- Left half of the gearbox that carries a 650 g walking toy's motor, gears and legs.
- Datum: crank axis in the seam plane; "out" is from the seam.
- Crankshaft: 4 mm; its crank begins 14.6 out.
- Three 3 mm shafts, 82 long, through both halves: 17 below; 8 ahead, central, 9 behind. They must not turn. Legs begin 21.9 out.
- Gear pins, 2 by 22 mm: 11.35, 22.45 and 33.3 up.
- Motor: upright, shaft down, front face 46.4 up, 20.1 by 15.1 by 25 mm; 6.1 mm boss round the shaft, terminals on top.
- Arm lever: rocks 58 up, bore 9.6, from 24.9 out.
- Circuit board: 48 by 18 by 1.2 mm, with 16 mm wide tongues above and below; back face 16 ahead, centre 61 up.
- Mounting screws, 2.6 mm: 14.2 out, 17.2 and 48 up, seat 10 behind.
- Loads: 140 N on an outer shaft, 36.5 out; 0.15 N m at the crank.
- Greased; 100,000 a year.

The half has to hold many axes in line, so all of them are moulded in one ABS piece with 1.5 mm walls, drawn straight out from the seam.

The three shafts carry the worst load. A box reaches out to 21.7 mm to hold them next to the legs, with a 3 mm end wall and bores of 2.96 mm for a press fit. With seats 40.4 mm apart in the two halves, 140 N at 36.5 mm gives 140 × 56.7/40.4 = 196 N on the near one. On about 7 mm² that is 28 MPa, high but bearable for ABS.

The crankshaft runs in a tower with a 2.6 mm long bearing. A 9.4 mm stub carries the arm lever. Ribs cut to the motor's outline cradle it, and grooves trap the board's tongues.

Four screws close the halves. One round socket and one slotted socket above it locate them; the other two have 0.3 mm of play, so that mould shrinkage can't make the four fight.

The part in CadQuery (millimetres):

```python
"""Gearbox left. x is out from the seam, -y ahead, z up from the floor the toy walks on; the crank axis, the brief's datum, lies at z = 122."""

import math
import cadquery as cq


def tan(angle):
    return math.tan(math.radians(angle))


THIN = 1.5  # limbs, trim and gearbox
DRAFT = 1
CORE_DRAFT = 0.6  # ribs and bosses
PLAY = 0.2  # between mouldings that move
SCREW_HOLE_D = 2.9
BOSS_D, WELL_D, WELL_FLOOR, WELL_WALL = 5.2, 5.4, 1.6, 1.1
NEST, NEST_PLAY = 1.2, 0.1  # each boss enters a socket in that well, which locates the halves
LEAD_IN = 0.4  # at the mouths of bores and the ends of shafts
MAIN_BOARD, MAIN_T, MAIN_BOARD_Y, MAIN_BOARD_Z = (48, 18), 1.2, 16, 183  # ahead of the gearbox
MAIN_TONGUE = (16, 1.2)  # at its top and bottom, trapped in the gearbox's grooves
HIP_Z = 105
SHOULDER_Z = 180
MODULE = 0.5
PINION_TEETH = 10
SECOND_TEETH = 33
THIRD_TEETH = 34
OUTPUT_TEETH = 35
CRANK_RISE = 17
CRANK_X = 14.6
CRANK_Z = HIP_Z + CRANK_RISE
THIRD_Z = CRANK_Z + MODULE * (OUTPUT_TEETH + PINION_TEETH) / 2 + 0.1
SECOND_Z = THIRD_Z + MODULE * (THIRD_TEETH + PINION_TEETH) / 2 + 0.1
CROWN_GEAR_Z = SECOND_Z + MODULE * (SECOND_TEETH + PINION_TEETH) / 2 + 0.1
MOTOR_Z = CROWN_GEAR_Z + 13.1  # its shaft ends 0.9 above the crown's hub
SHAFT_D, PIN_D, RUN, SNUG = 3, 2, 0.12, 0.03
CRANKSHAFT_D = 4
HIP_GRIP = 0.04
CASE_HALF, CASE_Y, CASE_BOTTOM = 10, 12.9, 99
CASE_TOP = MOTOR_Z + 26.3
CASE_SCREWS = [(-13.2, 115), (-13.4, 163.2), (13.4, 163.2), (13.2, 129)]
CASE_NEST_PLAY = 0.3  # along the gearbox's slotted socket, and all round in the two that don't locate
HIP_SEAT, CRANK_BEARING = 3, 2.6
CASE_EARS, EAR_SCREW_X, CASE_EAR_Y = (139.2, 170), 14.2, 10
LINK_Y = (-8, 9)
TONGUE_X = 21.9
LEVER_X = 24.9
STUB_D = 9.4
GUARD_Z = 156
DC_MOTOR_D = 20.1  # can diameter
DC_MOTOR_BODY = 25  # length of the can and its end cap
DC_MOTOR_BOSS = 6.1  # boss round the shaft, diameter


def contour(y0, y1, z0, z1, radii, x, grow):
    """The outline as a wire at that height, set out by grow, with its corners rounded."""
    y0, y1, z0, z1 = y0 - grow, y1 + grow, z0 - grow, z1 + grow
    a, b, c, d = (r + grow for r in radii)
    return (
        cq.Workplane("YZ", origin=(x, 0, 0))
        .moveTo(y0 + a, z0)
        .lineTo(y1 - b, z0)
        .tangentArcPoint((b, b))
        .lineTo(y1, z1 - c)
        .tangentArcPoint((-c, c))
        .lineTo(y0 + d, z1)
        .tangentArcPoint((-d, -d))
        .lineTo(y0, z0 + a)
        .tangentArcPoint((a, -a))
        .close()
        .val()
    )


def rounded_block(y0, y1, z0, z1, radii, end, grow):
    """A block with rounded corners, from the seam to x = end, narrowing by the draft."""
    wires = [
        contour(y0, y1, z0, z1, radii, 0, grow),
        contour(y0, y1, z0, z1, radii, end, grow - end * tan(DRAFT)),
    ]
    return cq.Workplane(obj=cq.Solid.makeLoft(wires, True))


def block(y0, y1, z0, z1, start, end, draft=CORE_DRAFT):
    """A square-cornered block, true at x = start and narrowing by the draft towards x = end."""
    inset = 2 * (end - start) * tan(draft)
    return (
        cq.Workplane("YZ", origin=(start, (y0 + y1) / 2, (z0 + z1) / 2))
        .rect(y1 - y0, z1 - z0)
        .workplane(offset=end - start)
        .rect(y1 - y0 - inset, z1 - z0 - inset)
        .loft(ruled=True)
    )


def post(spot, d, start, end, draft=CORE_DRAFT):
    """A round post of diameter d at height start, narrowing by the draft towards height end."""
    length = end - start
    cone = cq.Solid.makeCone(
        d / 2, d / 2 - length * tan(draft), length, cq.Vector(start, *spot), cq.Vector(1, 0, 0)
    )
    return cq.Workplane(obj=cone)


def bore(spot, d, mouth, end, lead=LEAD_IN):
    """A hole of diameter d with a lead-in at its mouth."""
    way = math.copysign(1, end - mouth)
    return (
        cq.Workplane("XY", origin=(0, *spot))
        .polyline([(mouth, 0), (mouth, d / 2 + lead), (mouth + way * lead, d / 2), (end, d / 2), (end, 0)])
        .close()
        .revolve(360, (0, 0, 0), (1, 0, 0))
    )


def screw_well(spot):
    """The counterbore that sinks a screw to its seat, and the hole through the floor."""
    seat = WELL_FLOOR + NEST
    hole = cq.Workplane("YZ", origin=(seat - WELL_FLOOR, *spot)).circle(SCREW_HOLE_D / 2).extrude(WELL_FLOOR + 1)
    return [post(spot, WELL_D, seat, 12, -CORE_DRAFT), hole]


def case_form(grow=0):
    stub = STUB_D + 2 * (LEVER_X - 5) * tan(CORE_DRAFT)  # at its root, so that it has its size where the lever runs
    towers = [
        (CRANK_Z, 12, CRANK_X - 0.1, CRANK_BEARING),
        (SHOULDER_Z, 12.6, LEVER_X - PLAY, THIN),
        (SHOULDER_Z, stub, LEVER_X + 7, THIN),
    ]  # height, diameter, end, end wall
    form = rounded_block(-CASE_Y, CASE_Y, CASE_BOTTOM, CASE_TOP, (4, 3, 2, 2), CASE_HALF + grow, grow)
    form = form.union(
        rounded_block(
            -13.6, 13.6, HIP_Z - 4.4, HIP_Z + 4.4, (4, 4, 4, 4), TONGUE_X - PLAY + grow * HIP_SEAT / THIN, grow
        )
    )
    for z, d, x, wall in towers:
        form = form.union(post((0, z), d + 2 * grow, 5, x + grow * wall / THIN))
    return form


def shaft_seats():
    """The hip's and the links' shafts are pressed through the end walls of the box, next to their loads; the crankshaft runs in the tower."""
    end, bearing = TONGUE_X - PLAY, CRANK_X - 0.1
    seats = [
        bore((y, HIP_Z), SHAFT_D - HIP_GRIP, mouth, end - HIP_SEAT / 2, 0.3)
        for y in (0, *LINK_Y)
        for mouth in (end, end - HIP_SEAT)
    ]
    return [*seats, bore((0, CRANK_Z), CRANKSHAFT_D + RUN, bearing - CRANK_BEARING, bearing + 1)]


def case_sockets():
    """A round socket and a slotted one above it locate the halves; the other two only lead their bosses to the screws"""
    datum, above, *others = CASE_SCREWS
    length, width, lead = BOSS_D + CASE_NEST_PLAY, BOSS_D + NEST_PLAY, 0.3
    slot = cq.Workplane("YZ", origin=(0, *above)).slot2D(length, width, 90).extrude(NEST)
    slot_mouth = (
        cq.Workplane("YZ", origin=(0, *above))
        .slot2D(length + 2 * lead, width + 2 * lead, 90)
        .workplane(offset=lead)
        .slot2D(length, width, 90)
        .loft(ruled=True)
    )
    return [
        bore(datum, BOSS_D + NEST_PLAY, 0, NEST, lead),
        slot.union(slot_mouth),
        *(bore(p, BOSS_D + CASE_NEST_PLAY, 0, NEST, lead) for p in others),
    ]


def board_groove():
    reach = MAIN_BOARD[1] / 2 + MAIN_TONGUE[1] + 0.1
    return block(
        -MAIN_BOARD_Y - MAIN_T - 0.1,
        -MAIN_BOARD_Y + 0.1,
        MAIN_BOARD_Z - reach,
        MAIN_BOARD_Z + reach,
        0,
        MAIN_TONGUE[0] / 2 + 0.05,
    )


def board_rails():
    middle = MAIN_BOARD[1] / 2 + 0.15 + 1.1
    return [
        block(-MAIN_BOARD_Y - MAIN_T - 1.3, 1 - CASE_Y, z - 1.1, z + 1.1, 0, CASE_HALF - 0.4)
        for z in (MAIN_BOARD_Z + middle, MAIN_BOARD_Z - middle)
    ]


def case_room():
    room = case_form(-THIN)
    room = room.union(
        block(-10.3, 10.3, MOTOR_Z + 20, MOTOR_Z + DC_MOTOR_BODY + 0.15, 0, 7.7)
    )  # the motor's end cap
    for p in CASE_SCREWS:
        room = room.cut(post(p, WELL_D + 2 * WELL_WALL, 0, CASE_HALF, -CORE_DRAFT))

    motor = (
        cq.Workplane("XY", origin=(0, 0, MOTOR_Z))
        .circle((DC_MOTOR_D + 0.1) / 2)
        .extrude(25)
        .intersect(cq.Workplane("XY", origin=(0, 0, MOTOR_Z)).rect(15.2, 24).extrude(25))
        .union(cq.Workplane("XY", origin=(0, 0, MOTOR_Z - 3)).circle((DC_MOTOR_BOSS + SNUG) / 2).extrude(4))
    )
    for z in (MOTOR_Z - 1.32, MOTOR_Z + 2.6, MOTOR_Z + 17.6):
        room = room.cut(block(-CASE_Y, CASE_Y, z, z + 1.2, 0, CASE_HALF, -CORE_DRAFT).cut(motor))  # the motor's cradle
    return room


def make_gearbox_left():
    pins = [(0, z) for z in (THIRD_Z, SECOND_Z, CROWN_GEAR_Z)]
    lug = WELL_D + 2.6

    half = case_form()
    for p in pins:
        half = half.union(post(p, 5, 9, CASE_HALF + 2.6))
    for p in CASE_SCREWS:
        half = half.union(post(p, lug, 0, CASE_HALF - 0.4, DRAFT))
    for rail in board_rails():
        half = half.union(rail)
    half = half.union(
        block(CASE_Y - 1.5, CASE_Y - 0.2, GUARD_Z - 2, GUARD_Z + 2, 9, LEVER_X - 1)
    )  # keeps the wires behind the gearbox off the leg, which swings beside it
    for z in CASE_EARS:  # forked ears for the screws into the torso
        fork = (
            cq.Workplane("XZ")
            .polyline([(20, z - 1.6), (EAR_SCREW_X - 1.5, z - 1.4), (EAR_SCREW_X - 1.5, z + 1.4), (20, z + 1.6)])
            .close()
            .extrude(-15)
            .edges("|Y and <X")
            .fillet(1.2)
        )
        ear = block(CASE_EAR_Y - 2.05, CASE_EAR_Y + 0.05, z - 3.6, z + 3.6, 9, 17.5)
        half = half.union(ear.cut(fork))

    half = half.cut(case_room())
    half = half.cut(block(-8, 8, CASE_TOP - 3, CASE_TOP + 1, 0, 3.3, DRAFT))  # the motor's terminals stand out at the top
    half = half.cut(board_groove())

    wells = [cut for p in CASE_SCREWS for cut in screw_well(p)]
    pin_seats = [bore(p, PIN_D + SNUG, CASE_HALF - THIN, 11.1) for p in pins]
    for cut in (*shaft_seats(), *wells, *pin_seats, *case_sockets()):
        half = half.cut(cut)
    return half


result = make_gearbox_left()
```
